The upper half of a ceiling fan's turning motor housing hangs on a bearing's outer ring and carries three blade arms, each pulling outward with up to 175 N; the bearing is 40 mm across and 12 high, with its underside 14 mm above the joint with the lower cover, and the proof load is 250 N. The lower cover offers a 185 mm spigot from 16 to 12.5 mm below the joint and three M5 threads at 30°, 150° and 270° on an 85.5 mm radius, where six M5 arm screws also stand, 15° either side of 90°, 210° and 330°, on a level 13 mm above the joint. Inside, the rotor reaches 8 mm above the joint within 80 mm radius, and fixed coils and leads reach 13 mm within 63 mm; a 17 mm shaft passes through the top, and 100,000 covers are needed a year.

One piece has to hold bearing, register and arm screws in line, in a shape full of bosses. I die cast it in A380 with walls of about 3 mm, then turn the bearing seat and the 185 mm register in one chucking, so that the rotor runs true round the stator.

The bearing enters from below. A 3 mm lip above it, with a 34 mm hole, rests on the outer ring and clears the inner ring.

Nine bosses, each ribbed to the wall, stand on the 85.5 mm radius. Three have clearance holes for the cover screws, which enter from above; six are tapped M5 for the arms. Their pads rise 1 mm above the shoulder, so only they need to be level.

The shoulder's inner face is 9 mm above the joint, too low for the coils. The middle therefore rises in a crown, whose inner face starts 16 mm above the joint.

CAD program (CadQuery, mm):

```python
"""Top cover, as it hangs; z = 0 lies 37 mm below the joint with the lower cover."""

import math
import cadquery as cq

M5 = 5
CLEAR = {M5: 5.5}
BLADE_ANGLES = (90, 210, 330)
RIM_R = 96
RIM_Z = 21
BAND_R = 98
BAND_H = 3.5
SEAM = 0.3
SKIRT_Z = RIM_Z + SEAM
WALL = 3
BREAK = 0.5
SPIGOT_R = 92.5
SHOULDER_R, SHOULDER_Z, CROWN_FOOT, CROWN_R, CROWN_Z, CROWN_TOP = 94, 49, 72, 66, 56, 61
JOINT_Z, PAD_Z, HUB_R, HUB_Z, HUB_HOLE = 37, 50, 24, 66, 34
BOLT_R, BOSS_R, FOOT_ANGLE, COVER_ANGLES = 85.5, 5, 15, (30, 150, 270)
FOOT_ANGLES = [a + side * FOOT_ANGLE for a in BLADE_ANGLES for side in (-1, 1)]
BOSS_ANGLES = [*COVER_ANGLES, *FOOT_ANGLES]
UPPER, UPPER_Z = (17, 40, 12, 24.4), 51  # 6203; it carries the weight
UPPER_TOP = UPPER_Z + UPPER[2]


def polar(radius, angle, *z):
    return (radius * math.cos(math.radians(angle)), radius * math.sin(math.radians(angle)), *z)


def revolved(*corners):
    """A body of revolution about z, from corners (r, z) or (r, z, corner radius)."""
    points = [cq.Vector(c[0], c[1], 0) for c in corners]
    profile = cq.Workplane("XZ").moveTo(points[0].x, points[0].y)
    for i in range(1, len(corners)):
        point = points[i]
        if len(corners[i]) == 2:
            profile = profile.lineTo(point.x, point.y)
            continue
        radius = corners[i][2]
        back = (points[i - 1] - point).normalized()
        ahead = (points[(i + 1) % len(points)] - point).normalized()
        half = back.getAngle(ahead) / 2
        start = point + back * (radius / math.tan(half))
        middle = point + (back + ahead).normalized() * (radius / math.sin(half) - radius)
        end = point + ahead * (radius / math.tan(half))
        profile = profile.lineTo(start.x, start.y).threePointArc((middle.x, middle.y), (end.x, end.y))
    return profile.close().revolve(360, (0, 0), (0, 1))


def top_cover_bosses():
    """Screw bosses under the shoulder, each tied to the wall by a rib."""
    root, depth = PAD_Z - WALL, PAD_Z - WALL - JOINT_Z
    draft = 2 * depth * math.tan(math.radians(3))
    rib = (
        cq.Workplane("XY", origin=(BOLT_R + BOSS_R, 0, JOINT_Z))
        .rect(BOSS_R - 1 - draft, WALL + 1 - draft)
        .workplane(offset=depth)
        .rect(BOSS_R - 1, WALL + 1)
        .loft(ruled=True)
    )
    boss = rib.union(cq.Workplane(obj=cq.Solid.makeCone(
        BOSS_R + 0.3 - depth * math.tan(math.radians(3.5)), BOSS_R + 0.3, depth, cq.Vector(BOLT_R, 0, root - depth))))
    bosses = cq.Workplane("XY")
    for a in BOSS_ANGLES:
        bosses = bosses.add(boss.rotate((0, 0, 0), (0, 0, 1), a))
    return bosses.combine()


seat = UPPER[1] / 2
cover = revolved((0, SKIRT_Z), (BAND_R, SKIRT_Z), (BAND_R - 0.2, SKIRT_Z + BAND_H, 1.5), (RIM_R + 0.5, SKIRT_Z + BAND_H + 1, 1), (SHOULDER_R, SHOULDER_Z, 7),
                 (CROWN_FOOT, SHOULDER_Z, 3), (CROWN_R, CROWN_Z, 6), (HUB_R + 0.5, CROWN_TOP, 2), (HUB_R, HUB_Z, 1.5), (0, HUB_Z))
# the room inside, with the seat of the 6203
room = revolved((0, SKIRT_Z), (SPIGOT_R + BREAK, SKIRT_Z), (SPIGOT_R, SKIRT_Z + BREAK), (SPIGOT_R, JOINT_Z), (SPIGOT_R - 0.8, JOINT_Z),
                (SHOULDER_R - WALL, SHOULDER_Z - WALL, 4), (CROWN_FOOT - 1, SHOULDER_Z - WALL, 6), (CROWN_R - 1, CROWN_Z - WALL, 3),
                (HUB_R, CROWN_TOP - WALL, 1.5), (HUB_R - 0.5, UPPER_Z), (seat + BREAK, UPPER_Z), (seat, UPPER_Z + BREAK),
                (seat, UPPER_TOP), (HUB_HOLE / 2, UPPER_TOP), (HUB_HOLE / 2, HUB_Z), (0, HUB_Z))
cover = cover.cut(room.cut(top_cover_bosses()))
for a in BOSS_ANGLES:
    pad = cq.Solid.makeCone(BOSS_R + 0.8, BOSS_R + 0.5, WALL, cq.Vector(*polar(BOLT_R, a, PAD_Z - WALL)))
    cover = cover.union(cq.Workplane(obj=pad))
for angles, d in ((COVER_ANGLES, CLEAR[M5]), (FOOT_ANGLES, M5)):
    cover = (
        cover.copyWorkplane(cq.Workplane("XY", origin=(0, 0, PAD_Z)))
        .pushPoints([polar(BOLT_R, a) for a in angles])
        .hole(d, PAD_Z - JOINT_Z)
    )

result = cover
```
